In a motor fed from a 300 V link, this piece insulates the copper from the steel in one slot of a core 150 mm long. Measured from the motor's axis, the slot is 6.6 mm wide at radius 53.5, its flanks spread by 5 degrees each, and it ends in a round of 4.35 mm radius about a centre at 65.65; a U-shaped wedge with 3.5 mm legs closes its mouth from inside. The winding may reach 137 °C, is soaked in resin, and turns over 3 mm beyond each end of the core. Yearly need: 54,000.

The liner must stand the winding's heat and take up little of the slot. It is a class F laminate, PET film between aramid papers, 0.25 mm thick. The film insulates, and the papers soak up resin.

A blank is cut on a steel-rule die and folded hot over a form into a U. The bend has an outside radius of 4.30 mm, 0.05 less than the slot's round, so the liner slides in from the end.

Its legs run right down to the tooth tips. The wedge's legs then lap them on the inside, and no wire can find bare steel at the corner. The length is 156 mm: 3 mm stand out at each end and guard the wires where they leave the sharp edge of the core.

CAD program (FreeCAD, mm):

```python
"""Slot liner. Class F laminate, folded to a U about z.

The origin is the centre of the slot's round, 65.65 mm from the motor's axis, with x pointing away from that axis.
z runs along the slot from the liner's end, which stands 3 mm outside the core."""

import math
import FreeCAD as App
import Part
from FreeCAD import Vector

DRAFT = 2  # degrees, the default of lean(); not used for this piece
CORE_L = 150
SLOTS = 36
SLOT_NECK_R = 53.5
SLOT_NECK_W = 6.6
SLOT_END_R = 70
LINER_T = 0.25
LINER_OVER = 3
SLOT_PLAY = 0.05
SLOT_PITCH = 360 / SLOTS


def polar(radius, angle):
    return radius * math.cos(math.radians(angle)), radius * math.sin(math.radians(angle))


def lean(depth, angle=DRAFT):
    """How far a wall that leans by that angle moves over that depth."""
    return depth * math.tan(math.radians(angle))


FLANK = SLOT_PITCH / 2
SLOT_APEX = SLOT_NECK_R - SLOT_NECK_W / 2 / math.tan(math.radians(FLANK))  # where the two flanks would meet
SLOT_ROUND_AT = (SLOT_END_R + SLOT_APEX * math.sin(math.radians(FLANK))) / (1 + math.sin(math.radians(FLANK)))
SLOT_ROUND_R = SLOT_END_R - SLOT_ROUND_AT
WEDGE_AT = SLOT_NECK_R + SLOT_PLAY
LINER_L = CORE_L + 2 * LINER_OVER
LINER_R = SLOT_ROUND_R - SLOT_PLAY - LINER_T  # inside of the liner's bend
LINER_LEG = (SLOT_ROUND_AT - WEDGE_AT) / math.cos(math.radians(FLANK)) - lean(LINER_R + LINER_T, FLANK)  # right down to the tooth tips

inner, outer = (polar(radius, 90 + FLANK) for radius in (LINER_R, LINER_R + LINER_T))
dx, dy = polar(LINER_LEG, 180 + FLANK)
leg = [inner, (inner[0] + dx, inner[1] + dy), (outer[0] + dx, outer[1] + dy), outer]
upper = [Vector(x, y, 0) for x, y in leg]
lower = [Vector(x, -y, 0) for x, y in reversed(leg)]
outer_bend = Part.Arc(upper[-1], Vector(LINER_R + LINER_T, 0, 0), lower[0]).toShape()
inner_bend = Part.Arc(lower[-1], Vector(LINER_R, 0, 0), upper[0]).toShape()
profile = Part.Wire(Part.makePolygon(upper).Edges + [outer_bend] + Part.makePolygon(lower).Edges + [inner_bend])
liner = Part.Face(profile).extrude(Vector(0, 0, LINER_L))

result = liner
Part.show(result)
```
